A robot's right hand needs a smooth skin round the drive at the root of its thumb. From the hand's flange centre, with x to the thumb side, y out of the back and z forward, the thumb's knuckle is at (74, −66, 82) mm and the thumb points along (0.56, −0.41, 0.72). Measured from the knuckle, the drive reaches 69 mm back, 13.1 mm to each side, 17 mm to its palm side and about 25 mm to its back. It offers an M2 thread in each flank, 58 mm back and 7 mm to the palm side, where the flanks lie 9.3 mm from the middle. A 7 mm thick bracket from the palm lies on its palm side, and reaches 76 mm back where it leaves the palm; four M2 countersunk screws go through that into the drive, 52 and 64 mm back and 6.5 mm to either side of the middle, after the skin is on. The thumb, 24 mm thick with a 1 mm grip pad on its palm side, bends 90° toward the palm. The palm's own skin ends at x = 62 mm and y = −32 mm. Only handling loads act; ten a year.

With ten a year and a free-form surface, a mould makes no sense, so the shell is printed from PA12 powder, smoothed and painted. The wall is 1.8 mm.

It is a sleeve about 76 mm long, closed at the rear, lofted through rounded sections that swell over the drive and its bracket and narrow toward the knuckle. Where it meets the palm it is trimmed to the palm's surface, with a 0.4 mm gap so that paint and print scatter don't make the skins fight. The bracket needs such a gap too: inside the plain wall, its rear corner touches the shell's inner face at the trimmed edge, 76 mm behind the knuckle. The inside is therefore cut 0.5 mm deeper for 5 mm round that spot. That leaves 1 mm of wall, since the skin slopes at about 45° there and is otherwise only 1.5 mm thick.

At 90° the thumb's grip pad reaches 13 mm behind the knuckle. The palm side is therefore cut back to 16 mm. Four 4.8 mm holes let the drive's countersunk screws and their key through, since the heads are 4.5 mm across. The rear one beside the palm has its centre only 1.9 mm from the trimmed edge, so it is an open notch; its screw still goes in. One M2 screw in an inside boss holds the shell to the drive's flank.

The part in CadQuery (millimetres):

```python
"""Right thumb shell."""

import math
import cadquery as cq

THUMB_AT, THUMB_OUT, THUMB_FORWARD = (74, -66, 82), 38, 24
SHELL_WALL = 1.8
PALM_ROWS = [(8.5, -34, 34, -31, 29, 2.3), (20, -51, 46, -33, 31, 3), (34, -61, 55, -33, 32, 4), (52, -63, 61, -32, 32, 4.4), (72, -63, 62, -31, 32, 4.4), (92, -62, 62, -29, 31, 4.6),
             (110, -60, 61, -25, 28, 4.6), (130, -57, 57, -17, 18, 4.6)]
THENAR_ROWS = [(-84, -20, 5, -16, 14, 2.5), (-72, -26, 16, -29, 26, 3.6), (-56, -34, 19, -31, 30, 4), (-40, -36, 19, -28, 30, 4), (-24, -28, 19, -23, 29, 4),
               (-7, -19, 18, -20, 28, 4)]
BASE_HALF = 9.3
BASE_PALM = -17
LOFT_STEPS = 12  # sections drawn from one row to the next


def smooth_loft(sections):
    """A solid through sections, each a closed chain of cubic arcs given by their four poles; the faces meet without a crease."""
    beyond = [[[p * 2 - q for p, q in zip(*arcs)] for arcs in zip(sections[end], sections[near])] for end, near in ((0, 1), (-1, -2))]
    rows = [beyond[0], *sections, beyond[1]]
    slabs = []
    for k in range(len(sections) - 1):
        wires = []
        for step in range(LOFT_STEPS + 1):
            t = step / LOFT_STEPS
            wa, wb = (-t + 2 * t**2 - t**3) / 2, (2 - 5 * t**2 + 3 * t**3) / 2
            wc, wd = (t + 4 * t**2 - 3 * t**3) / 2, (t**3 - t**2) / 2
            wires.append(cq.Wire.assembleEdges([
                cq.Edge.makeBezier([a * wa + b * wb + c * wc + d * wd for a, b, c, d in zip(*arcs)])
                for arcs in zip(*rows[k:k + 4])
            ]))
        slabs.append(cq.Solid.makeLoft(wires))
    faces = [face for slab in slabs for face in slab.Faces() if face.geomType() != "PLANE"]
    faces.append(cq.Workplane(obj=slabs[0]).faces("<Z").val())
    faces.append(cq.Workplane(obj=slabs[-1]).faces(">Z").val())
    return cq.Workplane(obj=cq.Solid.makeSolid(cq.Shell.makeShell(faces)))


def shell_loft(rows, wall=0):
    """The body of a hand shell along z, or with a wall the room in it."""
    sections = []
    for k, (z, *edges, fullness) in enumerate(rows):
        a, b = rows[max(k - 1, 0)], rows[min(k + 1, len(rows) - 1)]
        x0, x1, y0, y1 = (e + wall * math.hypot(1, (b[i + 1] - a[i + 1]) / (b[0] - a[0])) * (-1) ** i for i, e in enumerate(edges))
        middle = cq.Vector((x0 + x1) / 2, (y0 + y1) / 2, z)
        across, up = cq.Vector((x1 - x0) / 2, 0, 0), cq.Vector(0, (y1 - y0) / 2, 0)
        pull = (8 * 2 ** (-1 / fullness) - 4) / 3
        spokes = [across, up, across * -1, up * -1, across]
        sections.append([[middle + p, middle + p + q * pull, middle + q + p * pull, middle + q] for p, q in zip(spokes, spokes[1:])])
    return smooth_loft(sections)


BASE_SCREWS = [(x, z) for x in (-6.5, 6.5) for z in (-52, -64)]
THENAR_SCREW = (BASE_HALF, -7, -58)

frame = (
    cq.Location(THUMB_AT)
    * cq.Location((0, 0, 0), (0, 1, 0), THUMB_OUT)
    * cq.Location((0, 0, 0), (1, 0, 0), THUMB_FORWARD)
    * cq.Location((0, 0, 0), (0, 0, 1), -90)
)

room = (
    shell_loft(THENAR_ROWS, SHELL_WALL)
    .cut(cq.Workplane("XY", origin=(0, 0, THENAR_ROWS[0][0] + SHELL_WALL)).rect(120, 120).extrude(-10), clean=False)
    .cut(cq.Workplane("YZ", origin=THENAR_SCREW).circle(7 / 2).extrude(20), clean=False)
)

# keeps the skin clear of the bracket's rear corner; the slope makes 0.6 here a cut of 0.5
relief = shell_loft(THENAR_ROWS, SHELL_WALL - 0.6).intersect(
    cq.Workplane("XZ", origin=(-2.7, -10, -75.6)).circle(10 / 2).extrude(20), clean=False
)

screw_seat = cq.Workplane("YZ", origin=THENAR_SCREW).workplane(offset=2)
sleeve = (
    shell_loft(THENAR_ROWS)
    .cut(cq.Workplane("XY", origin=(0, 0, THENAR_ROWS[-1][0] - 1)).rect(120, 120).extrude(10), clean=False)
    .cut(room, clean=False)
    .cut(relief, clean=False)
    .cut(cq.Workplane("XY").box(80, 36, 16, centered=False).translate((-40, -40, -16)), clean=False)
    .cut(screw_seat.circle(2.4 / 2).extrude(-3, combine=False), clean=False)
    .cut(screw_seat.circle(4.4 / 2).extrude(15, combine=False), clean=False)
    .cut(cq.Workplane("XZ", origin=(0, BASE_PALM, 0)).pushPoints(BASE_SCREWS).circle(4.8 / 2).extrude(20), clean=False)
)

result = cq.Workplane(obj=sleeve.val().moved(frame)).cut(shell_loft(PALM_ROWS, -0.4), clean=False)
```
